Two grippers sit back to back on a robot's turning head, one for the finished part and one for the blank. One piece must join them to the wrist. The datum is the axis of turning.

1. On one side is a hub, 40 mm in diameter, with a 16 mm spigot 4 mm long and four M4 threads on a 30 mm circle.
2. On the other side are the grippers, each 48 mm wide and reaching from 1 to 59 mm from the axis. Each has through holes for M4 screws at ±17 mm, 25 mm out, and holes for 4 mm dowels at ±15 mm, 39 mm out.
3. The screws reach 8 mm past the grippers.
4. Each blank is 12 mm in diameter and lies 99 mm out, square to this piece. Above 76 N it can slip back through the jaws as it is pushed into the chuck, and must then be stopped.
5. The head turns in a circle of 280 mm.
6. Peak torque is 22 N m. Coolant is present.
7. 120 heads a year.

The grippers cover the hub's screws, so those heads must disappear. The plate is 8 mm thick: the M4 heads sink 4.4 mm, and the gripper screws still get 8 mm of thread, two diameters. In steel that thread stands many gripper changes, so I choose S235.

Each end runs out to 118 mm, behind the blank at 99 mm. A blank that slips back lands on the plate. The tips still turn in a 236 mm circle.

It is 46 mm wide at the grippers' screws and dowels. Beyond those it narrows to 34 mm and then to a 10 mm tip, which takes weight off where it turns fastest.

The outline is laser-cut. The 16 mm centring hole, the counterbores, the threads and the tight dowel holes need a mill, and all are made from one datum so both grippers stand at the same radius. The plate is then blackened.

CAD program (CadQuery, mm):

```python
"""Head plate."""

import math
import cadquery as cq

CLEARANCE = {3: 3.4, 4: 4.5, 5: 5.5, 6: 6.6, 8: 9}
COUNTERBORE = {3: 6.5, 4: 8, 5: 10, 6: 11, 8: 14}
DOWEL_FIT = 0.02  # a dowel is so tight in one piece and so free in the other

HUB_SPIGOT = (16, 4)
HUB_PCD = 30
HEAD_PLATE, HEAD_PLATE_END = (8, 46, 236), 34
GRIPPER_Z = 1
GRIPPER_HOLES = (17, 24)
HUB_SCREW_D, HUB_SCREW_SUNK = 4, 4.4
GRIPPER_SCREW_D = 4
GRIPPER_DOWEL_D, GRIPPER_DOWELS = 4, (15, 38)

t, width, length = HEAD_PLATE
half = [(width / 2, 40), (HEAD_PLATE_END / 2, 52), (HEAD_PLATE_END / 2, length / 2 - 12), (5, length / 2)]
side = [(y, -z) for y, z in half[::-1]] + half
hub_pitch = HUB_PCD / math.sqrt(2)

plate = (
    cq.Workplane("YZ")
    .polyline(side + [(-y, z) for y, z in side[::-1]])
    .close()
    .extrude(t)
    .faces("<X")
    .workplane(origin=(0, 0, 0))
    .hole(HUB_SPIGOT[0])
    .faces("<X")
    .workplane(origin=(0, 0, 0))
    .rarray(hub_pitch, hub_pitch, 2, 2)
    .cboreHole(CLEARANCE[HUB_SCREW_D], COUNTERBORE[HUB_SCREW_D], HUB_SCREW_SUNK)
    .faces("<X")
    .workplane(origin=(0, 0, 0))
    .rarray(2 * GRIPPER_HOLES[0], 2 * (GRIPPER_HOLES[1] + GRIPPER_Z), 2, 2)
    .hole(GRIPPER_SCREW_D)
    .faces("<X")
    .workplane(origin=(0, 0, 0))
    .rarray(2 * GRIPPER_DOWELS[0], 2 * (GRIPPER_DOWELS[1] + GRIPPER_Z), 2, 2)
    .hole(GRIPPER_DOWEL_D - DOWEL_FIT)
)

result = plate
```
